- Job: joins a take-out robot's pedestal to the traverse beam that lies on it.
- Datum: midway between the two columns; y runs along the beam, toward its rear end.
- Below: two 127 mm square steel columns, middles at y = ±115, and two upright gussets from y = −178.5 to −678.5, outer faces at x = ±31.8. All are welded on. The columns are cut to suit the thickness.
- Above: a steel box beam, flat underside to x = ±69.9, with M10 threads at x = ±62 and y = −702, −476, −250, −24 and 202. Its screws come from below.
- The beam must lie parallel to the pedestal's foot.
- Load: about 770 N·m of bending at the front screws and 340 N·m of twist about y.
- Brackets on the beam's side start at x = 88.9.
- Indoors, some oil. 400 a year.

The plate must be weldable and end up flat, so it is S235, laser cut from 15.88 mm stock. Welding pulls it out of true. It is therefore faced parallel to the foot afterwards, which leaves 14 mm. It is painted with the pedestal.

It measures 152 × 938 mm, from y = −720 to 218. That takes in all ten screws, with 18 mm beyond the front pair and 16 mm beyond the rear pair. At x = ±62 the 16 mm screw heads stay 6 mm inside the edges and 22 mm clear of the gussets, so a key reaches them from below.

The twist of 340 N·m, held over 132 mm from screw to opposite edge, pulls about 0.5 kN on each screw if five share it. The holes are plain 11 mm clearance holes. The corners are rounded to 6 mm.

The part in OpenSCAD (millimetres):

```openscad
// Top plate.

$fn = 96;

SIDES = [-1, 1];
CLEAR = 11;  // M10
TOP_W = 152;
TOP_Y = [-720, 218];
TOP_T = 14;
eps = 1;

function row(count, pitch) = [for (k = [0 : count - 1]) (k - (count - 1) / 2) * pitch];

module outline(radius) {
    offset(r = radius)
        offset(delta = -radius)
            translate([-TOP_W / 2, TOP_Y[0]])
                square([TOP_W, TOP_Y[1] - TOP_Y[0]]);
}

module clearance_holes() {
    for (s = SIDES, y = row(5, 226))
        translate([s * 62, y - 250, -eps])
            cylinder(d = CLEAR, h = TOP_T + 2 * eps);
}

difference() {
    linear_extrude(height = TOP_T)
        outline(6);
    clearance_holes();
}
```
